Each of a robot's two arms is built of yellow ABS toy bricks and swings on a small servo. Design the bottom layer, which joins the bricks to the servo's horn. 600 a year, indoors.

Datum: the vertical shaft axis and the horn's top. The horn has a 7 mm hub, 4.2 deep, and one blade, 1.5 thick and flush with the top, that tapers to a 4 mm wide round tip centred 16 ahead of the shaft. The servo's housing starts 4.6 below the datum.

The bricks cover 15.8 x 47.8, from 5 behind the shaft to 42.8 ahead. Their undersides take 4.8 mm studs on an 8 mm grid, and they'll be glued down: the long ones with ABS cement, the one over the shaft with a dab of hot-melt, so that it comes off for the screw. The horn's screw, with a 4.2 mm head, must be reachable from above.

The servo stalls at 0.18 N m.

No toy plate has a seat for a horn, and 600 a year doesn't pay for a mould, so this is printed, in yellow ABS that matches the bricks and takes the same cement.

It keeps a toy plate's outside, 15.8 x 47.8 x 3.2, but solid. A 2 mm deep seat underneath copies the horn's outline with 0.1 mm of play a side. Its flanks carry the torque: 180 N mm at about 11 mm is 16 N, so glue only has to keep the horn in. The underside stays 2.6 mm above the servo housing.

The seat's roof is 1.2 mm thick and bridges at most about 7 mm, so it prints studs up without support. A 0.4 mm chamfer leads the horn in. The hub's 7.2 mm bore goes right through and lets the screwdriver in.

Ten studs, 4.6 mm across, only locate the bricks. The pair beside the bore is left out, since it would cut into it.

CAD program (build123d, mm):

```python
"""Arm sole. Has the outside of a 2 x 6 plate, but is printed solid round a seat for the horn, which a toy plate lacks.
The origin is the middle of the underside: the shaft is at y = 18.9, the horn's top at z = 2, and ahead is -y."""

import math
from build123d import *

SUB = Mode.SUBTRACT
STANDING = (Align.CENTER, Align.CENTER, Align.MIN)
ARM_STUDS = 6
ARM_HEEL = 5  # the bricks reach this far behind the shaft
HORN_L = 16
HORN_D = 7
HORN_TIP = 4  # width at the end of its blade
SEAT_DEPTH, SEAT_LEAD_IN, PRINT_PLAY = 2, 0.4, 0.2  # the horn's seat in the sole, and the play of a printed fit
PITCH = 8
PLATE_H = 3.2
BRICK_PLAY = 0.2
STUD_D = 4.8
STUD_H = 1.7
PIN_PITCH = 2.54


def row(count, pitch=PIN_PITCH):
    """Places of count pins or studs about their middle."""
    return [(k - (count - 1) / 2) * pitch for k in range(count)]


def peg(d, h, *places, mode=Mode.ADD):
    """Round pegs, or bores, that stand on the points."""
    with Locations(*(places or [(0, 0, 0)])):
        Cylinder(d / 2, h, align=STANDING, mode=mode)


def horn_plan(play=0):
    """The horn from above: its hub, and the blade that tapers toward -y."""
    hub, tip = (HORN_D + play) / 2, (HORN_TIP + play) / 2
    across = Vector(1, 0).rotate(Axis.Z, -math.degrees(math.asin((hub - tip) / HORN_L)))
    flank = [across * hub, across * tip - Vector(0, HORN_L)]
    with BuildSketch() as plan:
        Polygon(*[(-p.X, p.Y) for p in flank], *[(p.X, p.Y) for p in reversed(flank)], align=None)
        Circle(hub)
        with Locations((0, -HORN_L)):
            Circle(tip)
    return plan.sketch


def span(studs):
    return studs * PITCH - BRICK_PLAY


shaft = Pos(0, span(ARM_STUDS) / 2 - ARM_HEEL)
with BuildPart() as sole:
    Box(span(2), span(ARM_STUDS), PLATE_H, align=STANDING)
    # the seat has the horn's outline: its flanks take the torque, the hub's bore centres it and lets the driver in
    extrude(shaft * horn_plan(PRINT_PLAY), amount=SEAT_DEPTH, mode=SUB)
    chamfer(sole.faces().sort_by(Axis.Z)[0].inner_wires()[0].edges(), SEAT_LEAD_IN)
    peg(HORN_D + PRINT_PLAY, PLATE_H, shaft.position, mode=SUB)
    # the studs only locate the bricks, which are glued on; none stands beside the bore
    peg(STUD_D - PRINT_PLAY, STUD_H, *[(x, y, PLATE_H) for x in row(2, PITCH) for y in row(ARM_STUDS, PITCH)[:-1]])
    chamfer(sole.edges().group_by(Axis.Z)[-1], 0.3)

result = sole.part
```
